- A column that hangs a gripper's cup plate from its top plate.
- The facing surfaces of the two plates are 61 mm apart. Take the lower one as z = 0.
- Each plate has a round seat 2 mm deep for the column's end: 13.6 mm across below, 13.8 mm above.
- An M8 screw enters each end on the axis, through a 9 mm hole in the plate, reaching 15.5 mm in from below and 17.2 mm from above. Both are tightened to 10 N m.
- A 2 mm lid lies on the lower plate, with a 19.5 mm hole round the column.
- Greatest pull: 437 N, in an emergency stop.
- Dry indoor air, 10 to 50 °C.
- 600 a year.

Tightening governs here, not the load. At 10 N m an M8 screw clamps with about 10 / (0.2 x 0.008) = 6.3 kN, fourteen times the pull. The end face bears on a ring from 9 to 12.5 mm, 59 mm², at 106 MPa. Aluminium 6061-T6 takes that.

I make the column from 14 mm hexagon bar, sawn and turned, so that a spanner can hold it while the screws are driven. Its corners measure 16.2 mm and clear the lid's hole by 1.7 mm.

The length is 61 + 2 + 2 = 65 mm. Each end is turned to 13.5 mm for 3 mm. Only 2 mm of that enters the seat, so the hexagon stays 1 mm off the plate and the end face does the seating. The threads are 19.5 mm deep, more than either screw reaches, and solid metal remains between them.

The model, in FreeCAD:

```python
"""Support, with z = 0 at its lower end, 2 mm below the brief's z = 0.

PLATE_Z and TOP_Z, the top faces of the two plates, are heights above the lips of the gripper's cups.
"""

import math

import FreeCAD as App
import Part
from FreeCAD import Vector

M8 = (8, 1.25, 6.8)
DRILL_POINT = 118
LEAD = 0.5  # chamfer on the column's ends
PLATE_Z = 57
TOP_Z = 128
TOP_T = 10
SUPPORT = (14, 13.5)
SUPPORT_END = 3
SUPPORT_TAP = 19.5
SUPPORT_SEAT = 2
SUPPORT_Z = PLATE_Z - SUPPORT_SEAT
SUPPORT_L = TOP_Z - TOP_T + SUPPORT_SEAT - SUPPORT_Z
UP = Vector(0, 0, 1)
DOWN = Vector(0, 0, -1)


def tan(degrees):
    return math.tan(math.radians(degrees))


def bore(shape, place, direction, d, depth, point=False):
    """Cuts a hole from a place along a direction; a drilled one ends in the drill's point."""
    shape = shape.cut(Part.makeCylinder(d / 2, depth, place, direction))
    if point:
        tip = Part.makeCone(d / 2, 0, d / 2 / tan(DRILL_POINT / 2), place + direction * depth, direction)
        shape = shape.cut(tip)
    return shape


def pilot_depth(thread, depth):
    return round(depth + 2.5 * thread[1], 1)


def tapped(shape, place, direction, thread, depth):
    """Cuts a blind thread."""
    shape = bore(shape, place, direction, thread[2], pilot_depth(thread, depth), point=True)
    return bore(shape, place, direction, thread[0], depth)


def hexagon_support(af, spigot):
    support = Part.makeCylinder(spigot / 2, SUPPORT_L)
    support = support.makeChamfer(LEAD, [e for e in support.Edges if isinstance(e.Curve, Part.Circle)])

    r = af / 2 / math.cos(math.radians(30))
    corners = [
        Vector(r * math.cos(math.radians(60 * i)), r * math.sin(math.radians(60 * i)), SUPPORT_END)
        for i in range(6)
    ]
    hexagon = Part.Face(Part.makePolygon(corners + corners[:1]))
    column = hexagon.extrude(Vector(0, 0, SUPPORT_L - 2 * SUPPORT_END))
    support = support.fuse(column).removeSplitter()

    support = tapped(support, Vector(0, 0, 0), UP, M8, SUPPORT_TAP)
    return tapped(support, Vector(0, 0, SUPPORT_L), DOWN, M8, SUPPORT_TAP)


result = hexagon_support(*SUPPORT)
Part.show(result)
```
